The connector panel on the back of a robot's base needs sealing against dust and splashes, to IP54. Sizes in mm, from the panel's centre.
- The panel and the box's rim are both 544 × 185 outside. The opening in the box is 500 × 141.
- The panel is 4 mm steel. M6 screws pull it against eight round pads on the rim, 11 across and 2 high, at (±261, ±81) and (±90, ±81). Between pads the gap stays at 2 mm.
- The panel must lie hard on the pads and not bow between screws.
- It comes off now and then for service.
- 1,500 robots a year, one panel each.

The gap is fixed at 2 mm, so the gasket only has to fill it and push back gently. Closed-cell foam, 3 mm thick, is squeezed by a third. Its cells don't soak up water, and it is soft enough not to bow the panel over the 180 mm between screws, as a solid rubber strip might.

The shape is a frame that follows the rim: 544 × 185 outside and 500 × 141 inside, so 22 mm wide all round. Eight 12 mm holes clear the 11 mm pads, which lets the steel panel seat on metal. At least 4.5 mm of foam remains on each side of every hole, so the seal runs unbroken past the screws.

It is die-cut from sheet in one piece, with no joints at the corners to leak.

CAD program (OpenSCAD, mm):

```openscad
// Panel gasket.

$fn = 96;

function four(x, y) = [[x, y], [-x, y], [-x, -y], [x, -y]];

BOX_LOW = 20;
BOX_TOP = 205;
BOX_WIDE = 544;
BOX_WALL = 22;
PANEL_PAD = [11, 2];
PANEL_FOAM = 3;  // the panel seats on pads, which leave its foam gasket squeezed by a third
PANEL_CORNER = 4;
PANEL_SCREWS = concat(four(261, 81), four(90, 81));

module rounded_rectangle(size, corner) {
    offset(r = corner)
        square([size[0] - 2 * corner, size[1] - 2 * corner], center = true);
}

module gasket() {
    linear_extrude(height = PANEL_FOAM)
        difference() {
            rounded_rectangle([BOX_WIDE, BOX_TOP - BOX_LOW], PANEL_CORNER);
            rounded_rectangle([BOX_WIDE - 2 * BOX_WALL, BOX_TOP - BOX_LOW - 2 * BOX_WALL], PANEL_CORNER);
            for (p = PANEL_SCREWS)
                translate(p)
                    circle(d = PANEL_PAD[0] + 1);
        }
}

gasket();
```
